On the left side of a mobile robot a removable panel covers the chassis rail and its service openings. Someone must still reach the main breaker without tools. We need 300 a year.

Measured lengthwise from the robot's middle (front negative) and up from the ground:
- The rail's outer face is flat, with M4 threads at ±130 and ±250, heights 78 and 212. Its service openings lie between 54 and 198; up to 12 mm of them may stay open at the foot.
- The hood's end walls start at ±270 and its top plate at 229. The hood lifts off upward while this panel stays. Its outer face lies 2 mm outside the rail.
- The breaker's toggle is 28 mm long and centred at −206, from 130 to 138 high when on. It tips downward, and its tip lies 1 mm inside the rail's face.
- A radio window, 96 × 42 mm with 6 mm corners, is glued to the rail at 20, height 198.

The panel fills a flat field between the hood's walls, so a plain laser-cut sheet does it. At 2 mm, 5052 lies flush with the hood, and eight M4 screws keep it flat on the rail.

It is 538 mm long and 166 mm high, from 62 to 228. That leaves 1 mm to the end walls and the top plate, so the hood comes off without rubbing.

The breaker's window is 32 × 26 mm, centred at −206 and height 130. Lengthwise it clears the toggle by 2 mm on each side. It reaches 13 mm below the toggle but only 5 mm above, because the toggle tips downward. The tip lies 3 mm behind the panel's face, where a finger gets at it but nothing brushes against it.

The radio window stays on the rail, and the panel passes round it with a 1 mm gap, so no metal covers it. The edges are broken on the router before powder coating.

The part in FreeCAD (millimetres):

```python
"""Breaker panel. The left side panel: a finger reaches the main breaker through it"""

import FreeCAD as App
import Part
from FreeCAD import Vector

SHELL_TOP = 232
SHELL_Z = 62
WALL_T = 2
TOP_T = 3
WALL_TOP = SHELL_TOP - TOP_T
SEAM_Y = 270
SEAM_GAP = 1
END_SCREW_Z = 78
SHELL_SCREW_Z, PANEL_SCREW_Y = (END_SCREW_Z, 212), (-250, -130, 130, 250)
PANEL_SCREWS = [(y, z) for y in PANEL_SCREW_Y for z in SHELL_SCREW_Z]
ANTENNA_AT = (20, 198)
ANTENNA_WINDOW = (96, 42)
DIN_Y = -183
DIN_Z = 130
CLAMP_W = 7.5
FUSES_W = 24
DEVICE_W = 35
TOGGLE_WINDOW = (32, 26)
DIN_WIDTHS = [CLAMP_W, FUSES_W, DEVICE_W, DEVICE_W, DEVICE_W, CLAMP_W]  # from the front: fuses, breaker and two contactors between end clamps
DIN_L = sum(DIN_WIDTHS)
DEVICE_Y = [DIN_Y + sum(DIN_WIDTHS[:k]) + (w - DIN_L) / 2 for k, w in enumerate(DIN_WIDTHS)]
CLEAR = {3: 3.4, 4: 4.5, 5: 5.5, 6: 6.6, 8: 9}  # clearance holes, ISO 273


def holes(points, diameter):
    """Cylinders that cut round holes through the wall."""
    return [Part.makeCylinder(diameter / 2, WALL_T, Vector(u, v, 0)) for u, v in points]


def panel(u0, u1, v0, v1, radius):
    """A plate between these limits, with rounded corners."""
    plate = Part.makeBox(u1 - u0, v1 - v0, WALL_T, Vector(u0, v0, 0))
    corners = [e for e in plate.Edges if e.BoundBox.ZLength > WALL_T / 2]
    return plate.makeFillet(radius, corners)


def window(at, size, radius):
    """A rounded plate centred on this point."""
    (u, v), (w, h) = at, size
    return panel(u - w / 2, u + w / 2, v - h / 2, v + h / 2, radius)


def make_side_panel():
    side = panel(SEAM_GAP - SEAM_Y, SEAM_Y - SEAM_GAP, SHELL_Z, WALL_TOP - SEAM_GAP, 1)
    antenna = window(ANTENNA_AT, [size + 2 * SEAM_GAP for size in ANTENNA_WINDOW], 6 + SEAM_GAP)
    return side.cut(holes(PANEL_SCREWS, CLEAR[4]) + [antenna])


side = make_side_panel()
result = side.cut(window((DEVICE_Y[2], DIN_Z), TOGGLE_WINDOW, 4))
Part.show(result)
```
